- Carries the table of change gears on a gear hobbing machine. The setter reads it while choosing gears; the lettering is put on afterwards.
- Text: 16 lines at 5 mm pitch, each up to 160 mm long, clear of whatever holds it on.
- It goes on the flat, painted back of the iron column, centred 1,650 mm above the floor.
- Free wall: 146 mm to each side of that centre and 130 mm up and down. A cable runs below.
- No load. It is wiped with oily rags and must stay readable for decades.
- Cutting oil, iron dust, occasional scratches.
- Yearly need: 60.

The text sets the size. Sixteen lines at 5 mm need 80 mm of height, and the lines are 160 mm long. With a row of screws above and below, the plate comes to 180 x 100 mm, well inside the free wall.

Four 4.5 mm holes for M4 button screws sit 6 mm in from the edges. Their heads are 7.6 mm across, which leaves 80 x 160 mm between them. Screws also let a fitter change the chart, and oil can't loosen them as it might an adhesive.

The wall backs the plate everywhere, so 1 mm is thick enough. Aluminium 5052 is left bare: where it is scratched it doesn't rust and creep under the lettering as steel would.

Outline and holes are cut by laser in one go. At 60 a year a stamping tool would not pay. The corners have a 3 mm radius, so they don't catch the rag.

The part in build123d (millimetres):

```python
"""Gear chart. Drawn about its own centre: x runs up the wall, y along the lines of text, and z out from the column, with z = 0 on the paint."""

import math
from collections import namedtuple
from functools import cache
from build123d import *

X = Vector(1, 0, 0)
Z = Vector(0, 0, 1)
BUTTON = "ISO7380"
Screws = namedtuple("Screws", "standard d length seats out grip sink", defaults=[0])  # seats: under the heads; sink: counterbore


def grid(xs, ys, zs):
    """Places at every combination of the given coordinates."""
    xs, ys, zs = (v if isinstance(v, (tuple, list)) else [v] for v in (xs, ys, zs))
    return [Vector(x, y, z) for x in xs for y in ys for z in zs]


def both(half, middle=0):
    return (middle - half, middle + half)


def inset(span, by):
    return (span[0] + by, span[1] - by)


COLUMN_BACK = -660
CHART_PLATE = (180, 100)
PLATE_RIM = 6
CHART_AT = Vector(COLUMN_BACK, 0, 1650)
CHART_SCREWS = Screws(BUTTON, 4, 8, [CHART_AT + p for p in grid(-1, *(both(size / 2 - PLATE_RIM) for size in CHART_PLATE))], -X, 1)
ADD = Mode.ADD
CUT = Mode.SUBTRACT
PIECES, MAKERS, TEETH = {}, {}, {}


def made(name, material, finish, teeth=None, **more):
    """Enters a made piece in the parts list."""
    return listed(name, {"folder": name.lower().replace(" ", "_").replace("-", "_"), "material": material, "finish": finish, **more}, teeth)


def listed(name, entry, teeth=None):
    def enter(maker):
        PIECES[name], MAKERS[name], TEETH[name] = entry, cache(maker), teeth
        return MAKERS[name]
    return enter


def along(at, axis):
    """The place at a point whose z runs along the axis."""
    return Location(Plane(at, x_dir=X if abs(axis.Z) > 0.99 else Z - axis * axis.Z, z_dir=axis))


def outline(corners):
    """A sketch from corners (u, v) or (u, v, radius)."""
    with BuildSketch(mode=Mode.PRIVATE) as sketch:
        points = [c[:2] for c in corners]
        area = sum(a[0] * b[1] - a[1] * b[0] for a, b in zip(points, points[1:] + points[:1]))
        Polygon(*(points if area > 0 else points[::-1]), align=None)
        rounded = [c for c in corners if len(c) > 2 and c[2]]
        for radius in sorted({r for *_, r in rounded}):
            fillet([min(sketch.vertices(), key=lambda p: math.dist((p.X, p.Y), (u, v))) for u, v, r in rounded if r == radius], radius)
    return sketch.sketch


def rectangle(u, v, r=0):
    return [(u[0], v[0], r), (u[1], v[0], r), (u[1], v[1], r), (u[0], v[1], r)]


def across(axis, at):
    """The sketch plane square to an axis: (y, z) for X, (x, z) for Y, (x, y) for Z."""
    return Plane.YZ.offset(at) if axis.X else Plane.XZ.offset(-at) if axis.Y else Plane.XY.offset(at)


def prism(axis, span, corners, mode=ADD):
    extrude(across(axis, span[0]) * outline(corners), span[1] - span[0], dir=axis, mode=mode)


def block(x, y, z, r=0, axis=Z, mode=ADD):
    """A box between limits, with its edges along the axis rounded."""
    x, y, z = (sorted(v) for v in (x, y, z))
    span, u, v = (x, y, z) if axis.X else (y, x, z) if axis.Y else (z, x, y)
    prism(axis, span, rectangle(u, v, r), mode)


def boss(places, axis, d, length, mode=ADD):
    """Cylinders that start at the places and run along the axis."""
    with Locations(*[along(p, axis) for p in (places if isinstance(places, list) else [places])]):
        Cylinder(d / 2, length, align=(Align.CENTER, Align.CENTER, Align.MIN), mode=mode)


def bore(places, axis, d, length):
    boss(places, axis, d, length, CUT)


CLEARANCE = {4: 4.5, 5: 5.5, 6: 6.6, 8: 9, 10: 11, 12: 13.5, 16: 17.5, 20: 22}


@made("Gear chart", "aluminium 5052-H32", "aluminium")
def make_gear_chart():
    spans = [both(size / 2) for size in reversed(CHART_PLATE)]
    with BuildPart() as plate:
        block(*spans, (0, CHART_SCREWS.grip), 3)
        bore(grid(*(inset(span, PLATE_RIM) for span in spans), 0), Z, CLEARANCE[4], 1)
    return plate.part


result = make_gear_chart()
```
